This is the lower deck of a 5-inch quadcopter frame. It closes the arm roots from below and carries the flight camera's side plates at the nose. Datum: centre of the four motors, nose toward −y, mm.

- Arm screws, M3, at (±15, ±26.5); they also locate the arms.
- Board screws, M3, at (±15.25, ±15.25), and optional ones at (±10, ±10).
- Key screws, M3, at (±12.6, 0).
- Nose posts, 6 diameter, M3, at (±13.5, −71.8).
- Side plates, 2 thick, each with a 5 long tab at (±12.1, −59.5).
- Arms leave at 36° to the x axis toward motors at (±87, ±70).
- Each arm brings 1.1 N·m of bending in flight, and up to 9.6 N·m in a crash.
- At the nose, stay within 22 of the centre line: propellers.
- Small leads need tying down behind the camera.
- 300 a year, flown outdoors in dry weather.

The plate is flat and full of holes, so it is routed from 2.5 mm phenolic laminate with a 1.5 mm cutter. That sets the 0.8 mm corners.

It spreads to 25.4 mm either side where the arms leave, to support them further out, and narrows to 17.7 mm at the nose, inside the propellers' limit.

Only the four arm screws get close 3.05 mm holes, because they locate the arms. The other M3 holes are 3.2 mm, so the patterns cannot fight each other. The tab slots are 2.1 × 5.1 mm with relieved corners, as a round cutter leaves no square ones.

A centre window and two louvres take out mass. Two 2 mm holes at y −37 take the ties. Both faces are chamfered 0.3 mm. The crash moment may crack the plate's edge beside an arm screw, so it is to be tested.

CAD program (FreeCAD, mm):

```python
"""Bottom plate."""

import math

import FreeCAD as App
import Part
from FreeCAD import Vector

DECK_T = 2.5
PLATE_T = 2
M3_CLOSE = 3.05
M3_CLEAR = 3.2
THIN_R = 0.8
PLATE_CHAMFER = 0.3
TAB_PLAY = 0.05  # a side, at the side plates' tabs
STACK = 30.5
STACK_SMALL = 20
NOSE_POST = (13.5, -71.8)
FRONT_POST = (15, -26.5)
REAR_POST = (15, 26.5)
KEY_SCREW = (12.6, 0)
WAIST = [(18.1, 6.8, 8), (25.4, 14.3, 2), (25.4, 25.3, 2)]
FRONT_DECK_NOSE = [(0, -69.3, 15), (11.4, -76.8), (17.7, -73.3), (17.7, -66.3)]
FRONT_DECK = [(15.2, -63.2, 3), (15.2, -41.3), (17.7, -38.8), (17.7, -32, 2)]
BOTTOM_REAR = [(18.8, 31.2, 2), (0, 27.3, 70)]
CENTRE_WINDOW = (11, 18.6)
FRONT_LOUVRE = [(9.5, -43.8), (3.5, -50), (3.5, -59), (9.5, -53)]
TIE_HOLE, TIE_D = (11, -37), 2
CAMERA_BAY, INSERT_LIP = 20, 1.1  # 20 mm digital camera on M2 screws; a 19 mm one takes two washers
SIDE_X = CAMERA_BAY / 2 + INSERT_LIP
TAB = 5
FOOT_TAB_Y = -59.5


def flipped(corners, sx=-1, sy=1):
    return [(sx * x, sy * y, *r) for x, y, *r in corners]


def whole(half):
    """An outline from its +x half."""
    return half + flipped([c for c in reversed(half) if c[0]])


def pair(*points):
    return [(side * x, y) for x, y in points for side in (1, -1)]


def square(pitch, y=0):
    return pair((pitch / 2, y - pitch / 2), (pitch / 2, y + pitch / 2))


def rounded(corners, radius=THIN_R):
    """A face through the corners, each rounded by its own radius or by the common one."""
    points = [Vector(c[0], c[1], 0) for c in corners]
    arcs = []
    for i, (point, corner) in enumerate(zip(points, corners)):
        r = corner[2] if len(corner) > 2 else radius
        back = (points[i - 1] - point).normalize()
        ahead = (points[(i + 1) % len(points)] - point).normalize()
        half_angle = back.getAngle(ahead) / 2
        reach = r / math.tan(half_angle)
        middle = (back + ahead).normalize() * (r / math.sin(half_angle) - r)
        arcs.append((point + back * reach, point + middle, point + ahead * reach))
    edges = []
    for arc, following in zip(arcs, arcs[1:] + arcs[:1]):
        edges.append(Part.Arc(*arc).toShape())
        edges.append(Part.LineSegment(arc[2], following[0]).toShape())
    return Part.Face(Part.Wire(edges))


def tab_slot(y):
    """The two slots for a tab of the side plates, with relieved corners."""
    width, length = PLATE_T + 2 * TAB_PLAY, TAB + 2 * TAB_PLAY
    w, h = width / 2, length / 2
    flat = h - 2 * THIN_R
    half = [
        Part.Arc(Vector(w, -h, 0), Vector(w + THIN_R, THIN_R - h, 0), Vector(w, -flat, 0)).toShape(),
        Part.LineSegment(Vector(w, -flat, 0), Vector(w, flat, 0)).toShape(),
        Part.Arc(Vector(w, flat, 0), Vector(w + THIN_R, h - THIN_R, 0), Vector(w, h, 0)).toShape(),
        Part.LineSegment(Vector(w, h, 0), Vector(-w, h, 0)).toShape(),
    ]
    other_half = [e.rotated(Vector(0, 0, 0), Vector(0, 0, 1), 180) for e in half]
    slot = Part.Face(Part.Wire(half + other_half))
    return [slot.translated(Vector(px, py, 0)) for px, py in pair((SIDE_X + PLATE_T / 2, y))]


def rim(shape, z):
    """The outer edges of a plate's top or bottom face, at height z."""
    return [e for e in shape.Edges if abs(e.CenterOfMass.z - z) < 0.001]


def bottom_outline():
    return rounded(whole(FRONT_DECK_NOSE + FRONT_DECK + flipped(WAIST[::-1], 1, -1) + WAIST + BOTTOM_REAR))


def holes(diameter, points):
    return [Part.makeCylinder(diameter / 2, DECK_T, Vector(x, y, 0)) for x, y in points]


plate = bottom_outline().extrude(Vector(0, 0, DECK_T))
plate = plate.makeChamfer(PLATE_CHAMFER, rim(plate, 0) + rim(plate, DECK_T))

w, h = CENTRE_WINDOW[0] / 2, CENTRE_WINDOW[1] / 2
windows = [rounded([(-w, -h), (w, -h), (w, h), (-w, h)])]
windows += [rounded(FRONT_LOUVRE), rounded(flipped(FRONT_LOUVRE))] + tab_slot(FOOT_TAB_Y)
cutters = [face.extrude(Vector(0, 0, DECK_T)) for face in windows]
cutters += holes(M3_CLOSE, pair(FRONT_POST, REAR_POST))
cutters += holes(M3_CLEAR, pair(NOSE_POST, KEY_SCREW) + square(STACK) + square(STACK_SMALL))
cutters += holes(TIE_D, pair(TIE_HOLE))

result = plate.cut(cutters)
Part.show(result)
```
